- A grip pad for the fingers of a small robot arm. Each of the two fingers has one pad on top and one below, and a single shape should serve all four places: 1,600 a year.
- Datum: the finger's pivot, with the finger shut; x along it, y outward, in mm.
- The finger is 3 thick. Two M2.5 thread-forming screws at (25, 1) and (43, −3.2) pass through the upper pad and the finger, and must hold in the lower pad.
- The opposite finger mirrors this one about y −8.25; shut pads may just meet there.
- Holds things up to 40 across, many of them round, weighing 30 g. Each finger presses with about 0.7 N at its tip.
- Round things must not roll out forward as the fingers close at an angle.
- Handled by pupils, indoors. The maker can pay for one small mould.

Grip calls for an elastomer, but the screws need something to bite on. TPU of 55 Shore D does both: a 2 mm hole holds an M2.5 thread.

To make the skin yield, six slits of 4.2 x 1 mm, slanted at 50°, lie 0.9 mm behind the gripping edge. Against rolling out, the tip ends in a knob of 5 mm radius that stands 1.4 mm proud of that edge. A 40 mm cylinder comes to rest against both edge and knob. Shut, the knobs of the two fingers stop 0.1 mm apart.

The pad is 2 mm thick and the same on both faces, so it can be turned over for the other finger. That lets one injection mould make all 1,600. Its two plates part at half the thickness, where the 0.6 mm edge rounds leave no undercut. The gate sits on the back edge, away from the grip.

CAD program (build123d, mm):

```python
"""Jaw. Polyurethane of 55 Shore D, firm enough to hold a screw; slanted slits let the skin of its gripping edge give.
A round thing comes to lie against both that edge and the knob at the tip."""

from math import acos, atan2, cos, degrees, hypot, radians, sin
from build123d import *

def step(point, length, angle):
    return point[0] + length * cos(radians(angle)), point[1] + length * sin(radians(angle))


JAW_T, JAW_SCREWS = 2, [(25, 1), (43, -3.2)]     # in the shut finger: forward, outward
JAW_PILOT = 2
JAW_TIP, JAW_EDGE, JAW_BACK, JAW_ROUND = 5, -6.8, 5.5, 0.6      # knob's radius; gripping edge and back, outward; edge radius
JAW_SLITS, JAW_SLIT_PITCH, JAW_SLIT, JAW_SLIT_ANGLE, JAW_SKIN = 6, 2.4, (4.2, 1), 50, 0.9


def belt(*wheels):
    """The face inside a band laid anticlockwise round circles (x, y, r); a negative r is a hollow."""
    spans = []
    for (x0, y0, r0), (x1, y1, r1) in zip(wheels, wheels[1:] + wheels[:1]):
        out = degrees(atan2(y1 - y0, x1 - x0) - acos((r0 - r1) / hypot(x1 - x0, y1 - y0)))
        spans.append((Vector(step((x0, y0), r0, out)), Vector(step((x1, y1), r1, out))))
    with BuildSketch() as face:
        with BuildLine():
            for (start, end), (following, _) in zip(spans, spans[1:] + spans[:1]):
                Line(start, end)
                TangentArc(end, following, tangent=end - start)
        make_face()
    return face.sketch


outline = belt((22.5, JAW_EDGE + 2.5, 2.5), (35.5, JAW_EDGE + 1.5, 1.5), (37.6, -6.5, -0.7), (*JAW_SCREWS[1], JAW_TIP),
               (JAW_SCREWS[0][0], JAW_BACK - 5, 5), (20, 2.2, 2))
length, width = JAW_SLIT
slit_y = JAW_EDGE + JAW_SKIN + width / 2 + (length - width) / 2 * sin(radians(JAW_SLIT_ANGLE))
with BuildPart() as part:
    with BuildSketch():
        add(outline)
    extrude(amount=JAW_T)
    fillet(part.faces().filter_by(Plane.XY).edges(), JAW_ROUND)
    with BuildSketch():
        with Locations(*JAW_SCREWS):
            Circle(JAW_PILOT / 2)
        with Locations(*[(23.5 + i * JAW_SLIT_PITCH, slit_y) for i in range(JAW_SLITS)]):
            SlotOverall(length, width, rotation=JAW_SLIT_ANGLE)
    extrude(amount=JAW_T, mode=Mode.SUBTRACT)

result = part.part
```
